Design the end wall of a welded cart frame. It holds a lift gearbox inside and a guide plate outside. Yearly need: 400. Datum: y from the cart's middle, z above the rail.

- Side plates: inner faces at y ±420, 10 mm thick. Frame from z 15 to 205.
- Partitions, 8 mm thick, meet it at y -326 and 184, with tabs 28 mm high at z 75 and 150.
- Lifting beams move above z 130, outside y ±377.
- Gearbox: M10 screws at y ±130, z 56.5 and 166.5; 8 mm pins at y ±130, z 111.5.
- Two 35 mm crank shafts at y ±80, z 111.5. Their seals cover holes up to 38 mm.
- A 20 mm shaft at y 234.2 ±2 travels from z 39.5 to 119.5.
- M12 x 1 switches at y -290, z 60, 100 and 140.
- M4 guard screws at y ±362.4, z 172.
- Cables at y -265, z 182.
- Load: 9.3 kN upright, through the gearbox.

Nearly everything here is a hole in one flat plate, so it is laser-cut from 10 mm S235. The pin holes are reamed to 8.02 mm, and the switch and guard holes are tapped.

The wall is full width only up to z 127. Above that it narrows to y ±374, which leaves 3 mm below and beside the moving beams.

One tab at each end, 28 mm high, passes through the side plate and is welded. Even if the two tabs carried all 9.3 kN, shear would be 9,300 / (2 × 28 × 10) = 17 MPa. Slots with 0.2 mm of play take the partitions' tabs.

The travelling shaft needs an upright slot. At 29 mm wide it leaves 2.5 mm on each side after the ±2 mm of adjustment. The crank holes are 38 mm, the most their seals cover. A 32 mm hole takes a grommet for the cables.

CAD program (CadQuery, mm):

```python
"""Cross wall, drawn lying flat: x is the cart's y, y is the height above the rail, and z runs through the plate."""

import cadquery as cq

DECK_Z = 207
SKIN = 2
WHEEL_D = 135
LANE_Z = WHEEL_D / 2
AISLE_Y, AISLE_Z = 350, LANE_Z + 12  # AISLE_Z is the middle height of the travelling shaft
FRAME_Z, FRAME_TOP = 15, DECK_Z - SKIN
SIDE_Y = 420
PLATE_T = 10
SIDE_OUT = SIDE_Y + PLATE_T
WALL_STEP = (374, 127)  # y from which the wall is only this high, under the plate beams
FLOOR_T = 5
FLOOR_Z = FRAME_Z + FLOOR_T
PARTITION_T, FRONT_Y, REAR_Y = 8, -330, 180
WALL_TAB, PARTITION_TABS, TAB_H, TAB_PLAY = 110, (75, 150), 28, 0.2
GROMMET_HOLE = 32
END_WAY = (-265, 182)
TAIL = -34
LANE_COLLAR = 30
PITCH = 12.7
TOOTH_W = 7.2
AISLE_SPAN = 9
CARDAN_Y = AISLE_Y - AISLE_SPAN * PITCH
TAKE_UP_Y = CARDAN_Y - 1.5
CROSS_END = SIDE_OUT + TAIL - LANE_COLLAR
CHAIN_Y = CROSS_END - TOOTH_W / 2
GUARD_H = 166
GUARD_SCREW = 13
THROW = 40
MODULE = 2.5
GEAR_TEETH = 64
CRANK_Y, CRANK_Z = MODULE * GEAR_TEETH / 2, 111.5
V_RING = (38, 9)
STATE_Y = -290
FLAG_Z = 100
STATE_Z = (FLAG_Z - THROW, FLAG_Z, FLAG_Z + THROW)
CLEAR = {3: 3.4, 4: 4.5, 5: 5.5, 6: 6.6, 8: 9, 10: 11, 12: 13.5}
DOWEL_FREE = 8.02


def grid(dx, dy, x=0, y=0):
    """The corners of a rectangle about (x, y); its two ends if one side is 0."""
    return [(x + i, y + j) for i in sorted({-dx / 2, dx / 2}) for j in sorted({-dy / 2, dy / 2})]


def mirrored(points):
    """A symmetric outline from its right half."""
    return points + [(-x, y) for x, y in points[::-1]]


# the pin holes lie where a spindle still reaches them in the welded frame
CASE_SCREWS, CASE_DOWELS = grid(260, 110, 0, CRANK_Z), grid(260, 0, 0, CRANK_Z)
GUARD_TOP = FLOOR_Z + GUARD_H - SKIN / 2
GUARD_WALL_SPOTS = grid(2 * CHAIN_Y, 0, 0, GUARD_TOP - GUARD_SCREW)


def make_cross_wall():
    step_y, step_z = WALL_STEP
    wall = (
        cq.Workplane("XY")
        .polyline(mirrored([(SIDE_Y, FRAME_Z), (SIDE_Y, step_z), (step_y, step_z), (step_y, FRAME_TOP)]))
        .close()
        .extrude(PLATE_T)
        .pushPoints([(0, WALL_TAB)])
        .rect(2 * SIDE_OUT, TAB_H)
        .extrude(PLATE_T)
    )
    wall = wall.pushPoints(grid(2 * CRANK_Y, 0, 0, CRANK_Z)).circle(V_RING[0] / 2).cutThruAll()
    # the countershaft rises and falls here
    wall = wall.pushPoints([(TAKE_UP_Y, AISLE_Z)]).slot2D(2 * THROW + 29, 29, 90).cutThruAll()
    wall = wall.pushPoints(CASE_SCREWS).circle(CLEAR[10] / 2).cutThruAll()
    wall = wall.pushPoints([END_WAY]).circle(GROMMET_HOLE / 2).cutThruAll()
    wall = (
        wall.pushPoints([(y + PARTITION_T / 2, z) for y in (FRONT_Y, REAR_Y) for z in PARTITION_TABS])
        .rect(PARTITION_T + TAB_PLAY, TAB_H + TAB_PLAY)
        .cutThruAll()
    )
    # threaded holes, at their nominal diameters
    wall = wall.pushPoints([(STATE_Y, z) for z in STATE_Z]).circle(12 / 2).cutThruAll()
    wall = wall.pushPoints(GUARD_WALL_SPOTS).circle(4 / 2).cutThruAll()
    # reamed holes
    return wall.pushPoints(CASE_DOWELS).circle(DOWEL_FREE / 2).cutThruAll()


result = make_cross_wall()
```
